A servo bends a soft finger by winding a cord on this shaft, with up to 2.4 N m and 400 N on the cord. Distances run from the servo-side face of the first bearing.

That bearing, 10 mm bore, spans 0 to 5 mm; the second, 6 mm bore, 34.5 to 39.5. The servo's 25-tooth spline, 5.9 mm across, reaches in 4 mm, and an M3 screw through the middle clamps the shaft to it. The closing cord, 0.6 mm thick, winds at 11 mm with its centre at radius 6.5 mm. It hooks on a shoulder screw, 4 mm across, with 4 mm of M3 thread. A drum of 9.3 mm bore turns loosely from 15.4 mm on. A collar with the same bore and a flat 3.3 mm from the axis, spanning 26.4 to 34.1 mm, must turn with the shaft. All but the shoulder screw, which is fitted afterwards, goes in through a 19 mm hole. Build 600 a year.

Nearly every surface is round about one axis, so the spool is turned from 6061 bar, with two flats milled afterwards. The cord's groove has a core of 12.4 mm, which puts the centre of a 0.6 mm cord at 6.5 mm. Its flanges are 17 mm across and pass the 19 mm hole.

Both journals are 0.005 mm over the bearings' bores, for a press fit. The outer one is 4.8 mm long under a 5 mm ring, so the centre screw clamps the ring itself.

The spline is rotary-broached. It runs out into an undercut 1.1 mm wide, which leaves 2.9 mm of teeth. At 2.4 N m these bear about 850 / (25 × 0.23 × 2.9) = 51 MPa.

A flat 5.75 mm from the axis takes the shoulder screw, whose tapped hole meets the 3.4 mm bore. The 4 mm thread stops 0.25 mm short of the centre screw. The flat is 2 × √(6.2² − 5.75²) = 4.6 mm wide, so the whole 4 mm shoulder sits on it. At 6 mm from the axis it would be only 3.1 mm wide, and the shoulder would overhang it by 0.4 mm on each side, the way the cord tilts it. The 9 mm shaft carries the loose drum, and a second flat, 3.2 mm from the axis, drives the collar.

CAD program (CadQuery, mm):

```python
"""Spool. The servo-side face of the first bearing, the brief's datum, is at z = -12.5. Along z: spline socket and journal, the closing cord's drum, the shaft for the loose drum and the collar, and the outer journal."""

import math
import cadquery as cq

EDGE = 0.3
CORD_D = 0.6
CORD_X = 6.5
WIND_R = CORD_X
HUB_Y, HUB_SHOULDER_D, FLANGE_D, FLANGE_W = -12.5, 11.6, 17, 1.2
HOOK_Y, DRUM_W, SPOOL_FLAT = -1.5, 6, 5.75  # the flat is deep enough to seat the screw's whole shoulder
SHAFT_D = 9
SHAFT_FLAT = 3.2
SHOULDER_D = 8
HUB_BEARING, BEARING, BEARING_W, BEARING_Y = (10, 19), (6, 13), 5, 22  # bore and outside of the 6800 beside the servo, and of the 686
JOURNAL_FIT, JOURNAL_L = 0.005, 4.8  # k5; the outer journal is short, so that the centre screw clamps the inner ring
SPLINE_TEETH, SPLINE_D, SPLINE_ROOT, SPLINE_L, SPLINE_PLAY = 25, 5.9, 5.4, 4, 0.04
SPLINE_RELIEF = (6.4, 1.1)  # an undercut at the socket's floor, where the broach runs out and sheds its chips: across, wide
DOG_Y = (11.2, 13.9)
COLLAR_Y = (16.9, 21.6)
M3_CLEAR = 3.4
CORE_R = WIND_R - CORD_D / 2
HOOK = (SPOOL_FLAT, 0, HOOK_Y)


def polar(r, angle):
    return r * math.sin(math.radians(angle)), -r * math.cos(math.radians(angle))


def spline_points(play=0.0):
    return [polar(((SPLINE_D, SPLINE_ROOT)[k % 2] + play) / 2, k * 180 / SPLINE_TEETH) for k in range(2 * SPLINE_TEETH)]


hub, journal, end = (HUB_BEARING[0] + JOURNAL_FIT) / 2, (BEARING[0] + JOURNAL_FIT) / 2, BEARING_Y + JOURNAL_L
near, far, r, shaft, step = HOOK_Y - DRUM_W / 2, HOOK_Y + DRUM_W / 2, FLANGE_D / 2, SHAFT_D / 2, COLLAR_Y[1]
spool = (
    cq.Workplane("XZ")
    .polyline([
        (M3_CLEAR / 2, HUB_Y), (hub - EDGE, HUB_Y), (hub, HUB_Y + EDGE), (hub, HUB_Y + BEARING_W), (HUB_SHOULDER_D / 2, HUB_Y + BEARING_W),
        (HUB_SHOULDER_D / 2, near - FLANGE_W), (r, near - FLANGE_W), (r, near), (CORE_R, near), (CORE_R, far), (r, far), (r, far + FLANGE_W),
        (shaft, far + FLANGE_W), (shaft, step - EDGE), (shaft - EDGE, step), (SHOULDER_D / 2, step), (SHOULDER_D / 2, BEARING_Y), (journal, BEARING_Y),
        (journal, end - EDGE), (journal - EDGE, end), (M3_CLEAR / 2, end),
    ])
    .close()
    .revolve(360, (0, 0, 0), (0, 1, 0))
)
spool = spool.cut(cq.Workplane("XY", origin=(0, 0, HUB_Y)).polyline(spline_points(SPLINE_PLAY)).close().extrude(SPLINE_L))
spool = spool.cut(cq.Workplane("XY", origin=(0, 0, HUB_Y + SPLINE_L)).circle(SPLINE_RELIEF[0] / 2).extrude(-SPLINE_RELIEF[1]))
# One flat for the closing cord's shoulder screw, and one that drives the collar
for flat, start in ((SPOOL_FLAT, HUB_Y), (SHAFT_FLAT, DOG_Y[1])):
    spool = spool.cut(cq.Workplane("XY", origin=(flat, 0, start)).box(r, FLANGE_D, end - start, centered=(False, True, False)))
spool = spool.cut(cq.Workplane("YZ", origin=HOOK).circle(1.5).extrude(-SPOOL_FLAT))

result = spool
```
